Users of a laboratory freezer pass the cable of their own temperature probe through the back wall. This part lines the hole.

Measured from the inner face of the stainless liner:

- The liner is 0.6 mm thick and has a 17.6 mm hole.
- The painted back panel's outer face is 77 mm further out, with a 17.6 mm hole on the same axis.
- Passes a cable up to 10 mm thick.
- A soft silicone plug closes the outer end. Its stem is 13.4 mm across at its widest and reaches 14 mm in.
- Pushed in from inside the room before foam is poured between liner and panel; no foam may leak into the room or the bore.
- Inside at -35 °C, outside at 25 °C, so it should carry little heat.
- Wiped with 70% ethanol.

The yearly need is 1,500.

A metal tube would join the cold liner to the warm panel, so the sleeve is plastic. PVC is stiff enough to stand the foam's pressure. Cut tube would need a separate collar to seal on the liner. Moulding gives tube and flange in one piece.

The flange is 24 mm across and 1.5 mm thick. It is bedded in sealant on the liner's inside and stops the sleeve at the right depth. The tip stands 2 mm out of the panel, so its end stays clear of the sheet's edge.

Moulding a long tube asks for draft. The outside narrows from 17.4 mm at the flange to 16 mm at the tip, which also helps it find the second hole. The bore is 12.8 mm at both mouths and 12 mm halfway, so two core pins meet in the middle and each draws out of its own end. The 12 mm waist still passes a 10 mm cable, and the 12.8 mm mouth squeezes the plug by 0.6 mm.

The narrow tip leaves a gap of 0.8 mm all round in the panel's 17.6 mm hole, and foam that came out there could run over the 2 mm of tip into the bore. So once the panel is on, a bead of the flange's sealant closes this gap from outside, all round the tip, and sets before the foam is poured. The bead stays below the tip's end, where the plug's head seats.

CAD program (build123d, mm):

```python
"""Port sleeve."""

from build123d import *

DEPTH = 867
BACK = 790
PORT_BORE = 12
PORT_MOUTH = 12.8
PORT_D = 17.6
FLANGE_T = 1.5
PORT_L = DEPTH - BACK + 2


def turned(*profile):
    with BuildPart() as part:
        with BuildSketch(Plane.XZ):
            Polygon(*profile, align=None)
        revolve(axis=Axis.Z)
    return part.part


length = PORT_L

r = PORT_MOUTH / 2

# a bead of sealant closes the gap between tip and back panel before the foam is poured
result = turned((r, FLANGE_T), (PORT_BORE / 2, -length / 2), (r, -length), (8, -length), (PORT_D / 2 - 0.1, 0), (12, 0), (12, FLANGE_T))
```
